- Surround for a mains inlet in the side of a plastic housing. It backs up the wall when the cord is pushed in.
- Datum: centre of the inlet.
- Inlet body: 47 × 27 mm, corner radius 3. Its flange is 51 × 30 mm and lies on the surround.
- Two spring clips, 16 mm wide, stand out 0.8 mm at the middle of the long edges. They must pass through, then catch behind the wall.
- The clips grip 5 mm in all; the housing wall takes 3 mm of that.
- The wall's opening is routed and may show a rough edge.
- Hands touch it at every plugging-in. Wiped with disinfectant.
- Quantity: 120 a year.

The clips leave 2 mm between flange and wall, and the bezel is 1.5 mm sheet. 2 mm sheet leaves no room for the powder coat: at about 0.07 mm a face it comes to 2.14 mm, and the clips stop 0.14 mm short of the wall's back and don't catch. Coated, 1.5 mm sheet is 1.64 mm and leaves 0.36 mm for a thick wall or sheet. S235 at 1.5 mm is still far stiffer than the plastic behind it, and spreads the push of the plug over the wall. Laser cutting needs no tool.

The opening is 47.4 × 27.4 mm, 0.2 mm clear all round. Across the middle it grows to 29 mm over a width of 18 mm, which lets the clips through unbent, as they are 28.6 mm across. The inlet's 30 mm flange still covers that relief.

Outside it measures 61 × 37 mm with 5 mm corners. That shows a border of 5 mm at the ends and 3.5 mm above and below, and hides the routed edge. It is tumbled for the hand's sake, then powder-coated. The inlet's own clips hold it, so it has no screw holes.

The part in build123d (millimetres):

```python
"""Inlet bezel."""

from build123d import *

Z = Vector(0, 0, 1)
ADD = Mode.ADD
CUT = Mode.SUBTRACT
INLET_CUT = (47, 27)
BEZEL = (61, 37)
BEZEL_T = 1.5  # the clips leave 2 for the sheet and its powder coat


def figure(*corners):
    """A polygon; a corner's third number rounds it, or chamfers it if negative."""
    with BuildSketch() as sketch:
        Polygon(*[c[:2] for c in corners], align=None)
        for x, y, size in (c for c in corners if len(c) > 2 and c[2]):
            corner = sketch.vertices().sort_by_distance((x, y, 0))[0]
            fillet(corner, size) if size > 0 else chamfer(corner, -size)
    return sketch.sketch


def oblong(x0, y0, x1, y1, r=0):
    return figure((x0, y0, r), (x1, y0, r), (x1, y1, r), (x0, y1, r))


def centred(w, h, r=0, about=(0, 0)):
    return oblong(about[0] - w / 2, about[1] - h / 2, about[0] + w / 2, about[1] + h / 2, r)


def upward(sketch, z0, z1, mode=ADD):
    """Extrudes an x-y sketch."""
    extrude(Plane.XY.offset(z0) * sketch, abs(z1 - z0), dir=Z * (z1 - z0), mode=mode)


with BuildPart() as part:
    upward(centred(*BEZEL, 5), 0, BEZEL_T)
    upward(centred(INLET_CUT[0] + 0.4, INLET_CUT[1] + 0.4, 3), 0, BEZEL_T, CUT)
    upward(centred(18, INLET_CUT[1] + 2), 0, BEZEL_T, CUT)

result = part.part
```
